Plates stand on this board, the floor of a glazed cupboard above an open microwave bay. Distances are from the cabinet's rear edge; heights from the board's upper face.

- Sides 704 mm apart. Connector bolts stand out of them at 50 and 227, dowels at 82 and 195, all 8 below the upper face. The bolts take 15 mm cams, 24 from the side.
- A front rail, 76 high, has its rear face at 297 and its top flush with the floor. Two 8 mm dowels stand 19 out of it, 128 each side of the centre, 8 below the upper face.
- A back panel's front face is at 13.
- A rear rail's top edge lies 16.5 below the upper face.
- Load 150 N, spread evenly; sag at most 1/200 of the span.
- Warm, steamy air from below.
- 5,000 a year.

A 16 mm MDF board, 704 x 283.5, fits the heights given. Alone it would sag 5 x 150 x 704³ / (384 x 2,500 x 96,800) = 2.8 mm, inside the 3.5 allowed but with little left for creep. So it uses its neighbours. Two 8 mm holes in the front edge, 19.5 deep, hang it on the front rail's dowels. At the rear it comes down on the rail after 0.5 mm.

The four cam pockets open downwards, which leaves the surface under the plates unbroken. They are 12.5 deep and leave 3.5 mm above them. Each has an 8 mm bore from the end for its bolt, and the dowel holes lie 32 mm beside it.

The depth stops 0.5 mm short of the front rail. Both boards are located by their own fittings in the sides, and without that play they could hold each other off. The router cuts pockets and outline from below; a coat seals the edges.

CAD program (CadQuery, mm):

```python
"""Cupboard floor.

The origin is the middle of the board's lower rear edge, 13 in front of the cabinet's rear edge.
The front lies towards -Y, and the upper face at z = 16.
"""

import cadquery as cq

SIDE, BOARD = 22, 16
PLAY = 0.5  # between two boards that are each located by their own dowels or screws
SET_BACK = 2  # of the front rail, behind the front edges of the sides
HUTCH_W, HUTCH_D = 748, 315  # the depth takes a 280 mm dinner plate behind the shut doors
HUTCH_IN = HUTCH_W - 2 * SIDE
FLOOR_DOWEL_X = 128  # two dowels hang the floor's front edge on the front rail
BACK_Y = 13  # every back's front face, from the rear edge
PITCH = 32
CAM_EDGE = 24
CAM_DEPTH = 12.5
CAM_REAR = 50
CAM_FRONT = 70
BOLT_BORE = 8
EDGE_DEPTH = 20
DOWEL_PUSH = 8
CAM_FITTING_D = 15  # cam diameter, and the hole in the board
CAM_FITTING_AXIS = 8.0  # bolt's axis below the board's face

FRONT_RAIL_Y = HUTCH_D - SET_BACK - BOARD
FLOOR_D = FRONT_RAIL_Y - BACK_Y - PLAY

# the joints' places along the sides, from the floor's rear edge
REAR_Y = BACK_Y - CAM_REAR
FRONT_Y = BACK_Y + CAM_FRONT - FRONT_RAIL_Y

panel = cq.Workplane("XY").box(HUTCH_IN, FLOOR_D, BOARD, centered=(True, False, False)).translate((0, -FLOOR_D, 0))

# cams, from the underside
cam_x = HUTCH_IN / 2 - CAM_EDGE
cams = (
    cq.Workplane("XY")
    .pushPoints([(x, y) for x in (-cam_x, cam_x) for y in (REAR_Y, FRONT_Y)])
    .circle(CAM_FITTING_D / 2)
    .extrude(CAM_DEPTH)
)

# bolts and dowels, from the two ends
left_end = cq.Workplane("YZ", origin=(-HUTCH_IN / 2, 0, 0))
bolts = (
    left_end.pushPoints([(y, CAM_FITTING_AXIS) for y in (REAR_Y, FRONT_Y)])
    .circle(BOLT_BORE / 2)
    .extrude(CAM_EDGE)
)
dowels = (
    left_end.pushPoints([(y, CAM_FITTING_AXIS) for y in (REAR_Y - PITCH, FRONT_Y + PITCH)])
    .circle(DOWEL_PUSH / 2)
    .extrude(EDGE_DEPTH)
)

# dowels in the front edge, their depth measured from the front rail
front_dowels = (
    cq.Workplane("XZ", origin=(0, BACK_Y - FRONT_RAIL_Y, 0))
    .pushPoints([(-FLOOR_DOWEL_X, BOARD / 2), (FLOOR_DOWEL_X, BOARD / 2)])
    .circle(DOWEL_PUSH / 2)
    .extrude(-EDGE_DEPTH)
)

result = (
    panel.cut(cams)
    .cut(bolts)
    .cut(bolts.mirror("YZ"))
    .cut(dowels)
    .cut(dowels.mirror("YZ"))
    .cut(front_dowels)
)
```
